Eight LEDs light the eyes and cheeks of a toy pet. This piece keeps their light apart and spaces the board from the face.

Origin: centre of the face plane, z outward, y up, mm.

- Board: its front lies at z = −3.8. LEDs at (±5.4, 3.9), (±10.1, 3.9), (±7.65, −0.4) and (±7.65, −4.5). Five solder tails at 1.3 pitch stand out round (±6.3, 7.8).
- Diffusers: their backs follow the pet's skin 3.35 below it. The skin rises 8.5 at the centre and falls steeply at the sides.
- Mask: 3.6 bosses end at z = −2.8, at (0, 6.8) and (0, −9.6). 1.7 mm screws pass through this piece into them.
- Clear cover: its skirt, an oval 32.2 x 27.6, stands at z = −2.8 and needs a seat.
- A head button needs the space above y = 10.6.
- Shells: their opening for the face is an oval 32.4 x 27.8 at z = −2.8. At the sides its edge reaches back to about z = −3, beside this piece, and near y = 2 it stands up to 0.07 inside that oval.

Loads are screw clamping and table falls. 200,000 a year.

The piece is a 1 mm plate with two groups of four chambers standing on it. White ABS reflects the light forward, and injection moulding forms plate and walls in one shot.

The plate fills the 1 mm between board and mask bosses. Its oval, 32 x 27.4 mm, gives the clear cover's skirt a seat, and its top is cut straight at y = 10.6 for the button. With an oval as large as the shells' opening, 32.4 x 27.8 mm, the plate's front edge would have at most about 0.02 mm of play at the sides, near y = 2 it would cut up to 0.07 mm into the shell, and a moulding scatter of 0.1 mm would make it jam there. The smaller oval leaves at least 0.1 mm a side and still seats the skirt; the skirt's own 32.2 x 27.6 mm would leave only 0.03 mm near y = 2.

Each LED has its own chamber. The lower ones are wide, 8.3 mm, because one LED there must fill a whole cheek or the bottom of an eye. The walls between chambers are about 1.2 mm at the front, and all the way out to x = ±13 they end 0.02 mm short of the diffusers so that little light crosses over. At the sides, where the skin falls away, the end walls stop at a flat top, 0.9 mm above the plate. That cut spares the walls between chambers: straight across, it would take their outer ends too, and leave an opening up to 2.5 mm high under the diffusers, where light would cross between cheek and eye.

Two slots, 7.2 x 1.8 mm, clear the solder tails. Everything draws forward, so the mould needs no slide.

CAD program (CadQuery, mm):

```python
"""Chamber block."""

from math import cos, pi, radians, sin
import cadquery as cq

DRAFT = 0.6
HALF_W, NOSE, RUMP, CROWN = 20, 26.5, 29, 38
PLAN_FULL, CROWN_FULL = 2.45, 2.4
SEAM, BELLY, SOLE = 17, 1.5, 0.6  # seam height, ground clearance and the flat share of the belly
FACE_Y, FACE_Z, FACE_TILT, FACE_W, FACE_H, FACE_LAND = -17, 23.1, 20, 33.6, 29, 0.6
FACE = cq.Plane(origin=(0, FACE_Y, FACE_Z), xDir=(1, 0, 0), normal=(0, -cos(radians(FACE_TILT)), sin(radians(FACE_TILT))))
DOME_BACK = -2.8
GUIDE_IN = 3.35
PLATE, PLATE_TOP, PLATE_PLAY, WELL_WALL = 1, 10.6, 0.2, 1.2  # the plate's oval is smaller than the shells' opening by its play all round
WELLS = [(5.4, 3.9, 3.8, 3.6), (10.1, 3.9, 3.4, 3.6), (7.65, -0.4, 8.3, 2.6), (7.65, -4.5, 8.3, 3.2)]  # middle and size of each LED's chamber
FACE_SCREWS = [(0, 6.8), (0, -9.6)]
RIBBON_AT, RIBBON_PITCH = (6.3, 7.8), 1.3
CLEAR_D = 1.9
FAR = 60


def loop(points):
    """A smooth closed curve through the points."""
    edge = cq.Edge.makeSpline([cq.Vector(*p) for p in points], periodic=True, parameters=list(range(len(points) + 1)))
    return cq.Wire.assembleEdges([edge])


def full(a, b, power):
    return (abs(a) ** power + abs(b) ** power) ** (1 / power)


def plan(inset=0.0, size=1.0, z=0.0):
    """The body's outline seen from above, inset under the skin and scaled."""
    points = []
    for k in range(24):
        across, along = sin(k * pi / 12), cos(k * pi / 12)
        r = size / full(across, along, PLAN_FULL)
        points.append((r * across * (HALF_W - inset), r * along * ((RUMP if along > 0 else NOSE) - inset), z))
    return loop(points)


def skin(inset=0.0):
    """The whole egg, or what lies deeper than inset under its skin."""
    sole = SOLE * HALF_W / (HALF_W - inset)
    below = [(sole + (1 - sole) * sin(radians(a)), SEAM - (SEAM - BELLY - inset) * cos(radians(a))) for a in (0, 12, 26, 42, 58, 74)]
    rays = [(cos(radians(a)), sin(radians(a))) for a in (0, 12, 24, 36, 48, 59, 70, 80, 87)]
    above = [(c / full(c, s, CROWN_FULL), SEAM + (CROWN - SEAM - inset) * s / full(c, s, CROWN_FULL)) for c, s in rays]
    return cq.Solid.makeLoft([plan(inset, size, z) for size, z in below + above])


def oval_points(inset):
    return [((FACE_W / 2 - inset) * sin(k * pi / 10), (FACE_H / 2 - inset) * cos(k * pi / 10)) for k in range(20)]


def oval(inset, z=0.0):
    """The face's outline, inset from the rim."""
    return loop([(x, y, z) for x, y in oval_points(inset)])


def face_skin(inset):
    return skin(inset).moved(cq.Location(FACE).inverse)


def rounded(points, wide, tall, radius):
    """Rectangles with rounded corners, centred on the points."""
    return cq.Sketch().push(points).rect(wide, tall).reset().vertices().fillet(radius)


# White walls that give each LED a chamber of its own
left, right = WELLS[-1][0] - WELLS[-1][2] / 2 - WELL_WALL, WELLS[-1][0] + WELLS[-1][2] / 2 + WELL_WALL
low, high = WELLS[-1][1] - WELLS[-1][3] / 2 - WELL_WALL, WELLS[0][1] + WELLS[0][3] / 2 + WELL_WALL
middles = [(side * (left + right) / 2, (low + high) / 2) for side in (1, -1)]
block = (
    cq.Workplane("XY", origin=(0, 0, DOME_BACK - PLATE / 2))
    .placeSketch(rounded(middles, right - left, high - low, 1.5))
    .extrude(11, taper=DRAFT)
    .intersect(face_skin(GUIDE_IN + 0.02))
)

# Flat tops on the end walls, where the face falls away steeply; the walls between chambers run on at full height
ends = (
    cq.Sketch()
    .push([(side * (right - WELL_WALL - 0.3 + FAR / 2), 0) for side in (1, -1)])
    .rect(FAR, FAR)
    .reset()
    .push([(0, y - (tall + WELL_WALL) / 2) for _, y, _, tall in WELLS[1:3]])
    .rect(3 * FAR, WELL_WALL, mode="s")
    .reset()
)
block = block.cut(
    cq.Workplane("XY", origin=(0, 0, 7)).placeSketch(ends).extrude(DOME_BACK + 0.9 - 7, taper=DRAFT)
)

plate = cq.Workplane(
    obj=cq.Solid.extrudeLinear(oval(FACE_LAND + PLATE_PLAY, DOME_BACK - PLATE), [], cq.Vector(0, 0, PLATE))
).intersect(
    cq.Workplane("XY", origin=(0, (PLATE_TOP - FAR) / 2, 0)).box(2 * FAR, PLATE_TOP + FAR, 2 * FAR)
)
block = block.union(plate)

for x, y, wide, tall in WELLS:
    block = block.cut(
        cq.Workplane("XY", origin=(0, 0, 7))
        .placeSketch(rounded([(x, y), (-x, y)], wide, tall, 0.7))
        .extrude(DOME_BACK - PLATE - 7, taper=DRAFT)
    )

screws = (
    cq.Workplane("XY", origin=(0, 0, DOME_BACK))
    .pushPoints(FACE_SCREWS)
    .circle(CLEAR_D / 2)
    .extrude(-PLATE)
)
ribbons = (
    cq.Workplane("XY", origin=(0, 0, DOME_BACK))
    .pushPoints([RIBBON_AT, (-RIBBON_AT[0], RIBBON_AT[1])])
    .slot2D(4 * RIBBON_PITCH + 2, 1.8)
    .extrude(-PLATE)
)

result = block.cut(screws).cut(ribbons)
```
